Between a robot's shoulder and elbow sits one straight link, and this is its middle. At each end is an aluminium flange with a sleeve, 110.8 mm outside and 60 mm long. The flanges' shoulders are 592 mm apart. Each sleeve has six M5 threads, evenly spaced and in line at both ends, 30 mm from its shoulder, and will also be bonded with epoxy.

With the arm level, bending is 890 N m at the shoulder end and 410 N m at the elbow end; in a hard stop it peaks at 1,400 N m. The load hangs 1,275 mm beyond the link's middle, and this part may let it sag by 5 mm.

Flange screws sit in 11 mm counterbores, on a 138 mm circle at the elbow and 150 mm at the shoulder, and a straight key must reach them past the link. Wires run inside, a hose is strapped outside, so nothing may stand proud. 300 a year.

Sag rules the section. A tube of 120 x 5 mm in 6061-T6 has a second moment of 2.99e6 mm⁴. At a mean of 650 N m it bends by 650,000 x 592 / (69,000 x 2.99e6) = 1.9 mrad, so the load sinks 2.4 mm. A larger tube would be stiffer, but the counterbores start at 127 mm across, and the key needs the space.

Drawn tube isn't round enough for a thin bond line. Both ends are therefore bored to 111 mm over 62 mm, which leaves 0.1 mm all round for epoxy and 2 mm past the sleeve's end.

Six countersunk holes at each end back up the bond. The heads sink about 3 mm into the remaining 4.5 mm wall, so they lie flush under straps and hose. That ring of holes is the weakest section: 1,400 N m gives about 35 MPa there before stress concentration.

There is no welding, so the temper stays.

CAD program (build123d, mm):

```python
"""Upper arm tube."""

import math
from functools import cache
from build123d import *

UP = (Align.CENTER, Align.CENTER, Align.MIN)
DOWN = (Align.CENTER, Align.CENTER, Align.MAX)
FLIP = Rot(180, 0, 0)
CLEAR = {2.5: 2.9, 3: 3.4, 4: 4.5, 5: 5.5, 6: 6.6, 8: 9, 10: 11, 12: 13.5, 14: 15.5, 16: 17.5}
PIN_PLAY = 0.1
LEAD_IN = 0.5
UPPER_ARM = 820
UPPER_TUBE = 120
TUBE_WALL = 5
FLANGE_T = 12
SLEEVE_L = 60
TUBE_SKIM, TUBE_SEAT_L = 0.5, SLEEVE_L + 2  # the tubes' ends are bored true
SLEEVE_SCREWS = 6
SLEEVE_M = 5


class Joint:
    """One size of joint. z runs from the face that its output is screwed to up to its cap."""

    def __init__(self, name, **sizes):
        self.name = name
        vars(self).update(sizes)
        self.bearing_top = self.lift + self.bearing_w
        self.hub_top = self.bearing_w + self.hub_t
        self.hub_rim = self.hub_top if self.hub_sunk else self.bearing_w + self.hub_web
        self.cup_z = self.hub_top + 2
        self.cup_top = self.cup_z + self.cup_l
        self.plate_z = self.cup_top - self.gear_step
        self.seat, self.seat_d = self.plate_z - self.gear_w, self.gear_d - 3
        self.can_z = self.plate_z + self.plate_t
        self.shaft_z = self.cup_top - 3.5
        self.front_z = self.can_z + 1
        self.stack_z = self.front_z + BALL_BEARING_W + self.nose
        self.stack_top = self.stack_z + self.stack
        self.rear_z = self.stack_top + self.coil + 1.5
        self.can_top = self.rear_z + BALL_BEARING_W + 4
        self.brake_top = self.can_top + self.brake_h
        self.tail = self.brake_top + MOTOR_RING_UP + RING_H
        self.tail_seal_z = self.tail - TAIL_SEAL_IN - self.tail_seal
        self.tail_bearing_z = self.tail_seal_z - TAIL_BEARING_W
        self.tip_z, self.tip_d = self.brake_top + OUTPUT_RING_UP, self.tube_d - 2 * TIP_STEP
        self.tube_top = self.tip_z + RING_H + LEAD_IN
        self.board_z = self.brake_top + STANDOFF
        self.outer_in, self.gear_in = self.outer_screw - self.bearing_w + self.outer_m + 0.5, self.gear_screw - self.gear_w - self.plate_t - self.can_t
        self.inner_in = self.inner_screw - self.bearing_w - self.hub_web
        self.lead_r, self.hub_pilot = (self.stator_d + self.air_gap_d) / 4 - 0.5, self.bearing_bore + PIN_PLAY


BALL_BEARING_W = 7
RING_H = 7
MOTOR_RING_UP = 1.5
OUTPUT_RING_UP = 10
STANDOFF = 20
TIP_STEP = 0.5
TAIL_SEAL_IN = 2.5
TAIL_BEARING_W = 4
BIG_SOCKETS = dict(inner_power=(-36, 0, 5.5), inner_bus=(-42, 20, 3), outer_power=(62, 0, 16), outer_bus=(55, 22, 7), wrist_power=(58, -20, 10.5), motor=(0, -57, 15), brake=(22.5, 39, 6), encoder=(-29, 33, 4.5))
BIG_DRIVE = dict(journal=50, ball_od=65, seal_d=62, shaft_bore=33, wave_pcd=41, wave_m=4, wave_web=8, nose=4, brake_d=98, brake_h=24, brake_pcd=88, brake_m=4, link=(28, 14, 30, 20),
                 brake_screw=30, brake_seat=46, brake_flats=43, ring_seat=42, ring_d=60, tube_d=30, tube_wall=2.5, tail_od=37, tail_seal=4, board_d=140, board_hole=28, guide_bore=22, phase_at=270, brake_lead_at=60,
                 sockets=BIG_SOCKETS, pole_pitch=11, motor_pegs=(10.87, -3.18, 3), wire=5.5, tie_at=(-21, 7.5), cord=1.5, gear_step=3, plate_t=9, lift=3, wall=6, slant=15,
                 cap_m=4, cap_grip=8, cap_screw=16, cap_t=8, grooves=9, groove_deep=4, outer_m=6, port_m=6)
LARGE = Joint("Large", d=200, skirt_d=190, skirt_top=28, branch_z=130, branch_d=166, face=110, end_wall=24, seam=196, top=250, cap_pcd=182, boss_d=16, cap_round=8, groove_pitch=8,
              bearing_d=180, bearing_bore=90, bearing_w=24, race=144, outer_pcd=167, outer_screw=30, inner_pcd=112, inner_m=8, inner_n=12, inner_screw=45, hub_d=130, hub_t=14, hub_web=4.5, hub_room=78,
              hub_sunk=True, dowel=10, dowel_l=45, dowel_in=12, mark_at=180, brake_nm=12, nm_per_amp=0.19,
              gear=50, ratio=160, gear_d=170, gear_pilot=134, gear_w=19, gear_pcd=150, gear_m=8, gear_screw=50, cup_l=55, boss=80, boss_t=11, cup_bore=40, cup_pcd=60, cup_m=14, cup_screw=30,
              stator_d=115, stack=50, coil=6.5, air_gap_d=87, rotor_bore=72, slots=24, motor_nm=8.2, can_d=126, can_t=8, lead_hole=11, port_pcd=150, port_n=16, port_bore=100, cable_hole=60,
              rated=900, peak=1400, speed=100, **BIG_DRIVE)
MEDIUM = Joint("Medium", d=180, skirt_d=168, skirt_top=7, branch_z=94, branch_d=152, face=94, end_wall=17, seam=160, top=216, cap_pcd=160, boss_d=16, cap_round=8, groove_pitch=7.5,
               bearing_d=150, bearing_bore=66, bearing_w=20, race=116, outer_pcd=137, outer_screw=25, inner_pcd=90, inner_m=8, inner_n=12, inner_screw=40, hub_d=105, hub_t=12, hub_web=5, hub_room=0,
               hub_sunk=False, dowel=8, dowel_l=40, dowel_in=12, mark_at=90, brake_nm=6, nm_per_amp=0.19,
               gear=40, ratio=120, gear_d=135, gear_pilot=108, gear_w=17, gear_pcd=120, gear_m=6, gear_screw=45, cup_l=46, boss=64, boss_t=9, cup_bore=36, cup_pcd=50, cup_m=10, cup_screw=20,
               stator_d=100, stack=30, coil=6.5, air_gap_d=76, rotor_bore=62, slots=24, motor_nm=4.8, can_d=108, can_t=7, lead_hole=8, port_pcd=138, port_n=12, port_bore=70, cable_hole=44,
               rated=430, peak=800, speed=130, **BIG_DRIVE)


def radial(d, z, angles):
    """Places on a cylinder about z, each facing outward."""
    return [Rot(0, 0, angle) * Pos(d / 2, 0, z) * Rot(0, 90, 0) for angle in angles]


def revolved(*points, mode=Mode.ADD):
    """Revolves an outline of (radius, z) about z."""
    with BuildSketch(Plane.XZ) as outline:
        Polygon(*points, align=None)
    return revolve(outline.sketch, axis=Axis.Z, mode=mode)


def drill(places, d, depth):
    """Holes that go down from each place."""
    with Locations(*places):
        Cylinder(d / 2, depth, align=DOWN, mode=Mode.SUBTRACT)


def sunk_head(m):
    return 2.24 * m + 0.2  # ISO 10642


def countersink(places, m, depth):
    head, shank = sunk_head(m) / 2, CLEAR[m] / 2
    with BuildPart() as hole:
        revolved((0, 1), (head + 1, 1), (shank, shank - head), (shank, -depth), (0, -depth))
    with Locations(*places):
        add(hole.part, rotation=(0, 0, 45), mode=Mode.SUBTRACT)


def lead_in(part, *rims, size=LEAD_IN):
    """Chamfers the circular edges (diameter, z) about the z axis."""
    circles = [e for e in part.edges().filter_by(GeomType.CIRCLE) if math.hypot(e.arc_center.X, e.arc_center.Y) < 0.01]
    chamfer([e for e in circles if any(abs(2 * e.radius - d) < 0.01 and abs(e.arc_center.Z - z) < 0.01 for d, z in rims)], size)


@cache
def make_ring(outer, inner, height):
    with BuildPart() as ring:
        Cylinder(outer / 2, height, align=UP)
        Hole(inner / 2)
    return ring.part


def tube_seat(tube):
    return tube - 2 * (TUBE_WALL - TUBE_SKIM)


def sleeve_screws(d, *heights):
    """Rings of screws through a tube into the sleeve inside it; each ring stands half a step on from the last."""
    step = 360 / SLEEVE_SCREWS
    return [at for row, z in enumerate(heights, 1) for at in radial(d, z, [step * (k + row / 2) for k in range(SLEEVE_SCREWS)])]


UPPER_SPAN = UPPER_ARM - LARGE.face - MEDIUM.face
UPPER_TUBE_L = UPPER_SPAN - 2 * FLANGE_T
SLEEVE_SCREW_Z = FLANGE_T + SLEEVE_L / 2


def tube_screws(tube, span, *far_heights):
    """Where the screws stand on an arm tube, from the face of its first flange."""
    return sleeve_screws(tube, SLEEVE_SCREW_Z) + [Pos(0, 0, span) * FLIP * at for at in sleeve_screws(tube, *far_heights)]


UPPER_TUBE_SCREWS = tube_screws(UPPER_TUBE, UPPER_SPAN, SLEEVE_SCREW_Z)


def arm_tube(d, length, screws):
    with BuildPart() as tube:
        add(make_ring(d, d - 2 * TUBE_WALL, length))
        drill([Location(FLIP), Pos(0, 0, length)], tube_seat(d), TUBE_SEAT_L)
        lead_in(tube, (tube_seat(d), 0), (tube_seat(d), length))
        countersink([Pos(0, 0, -FLANGE_T) * at for at in screws], SLEEVE_M, TUBE_WALL + 1)
    return tube.part


@cache
def make_upper_tube():
    return arm_tube(UPPER_TUBE, UPPER_TUBE_L, UPPER_TUBE_SCREWS)


result = make_upper_tube()
```
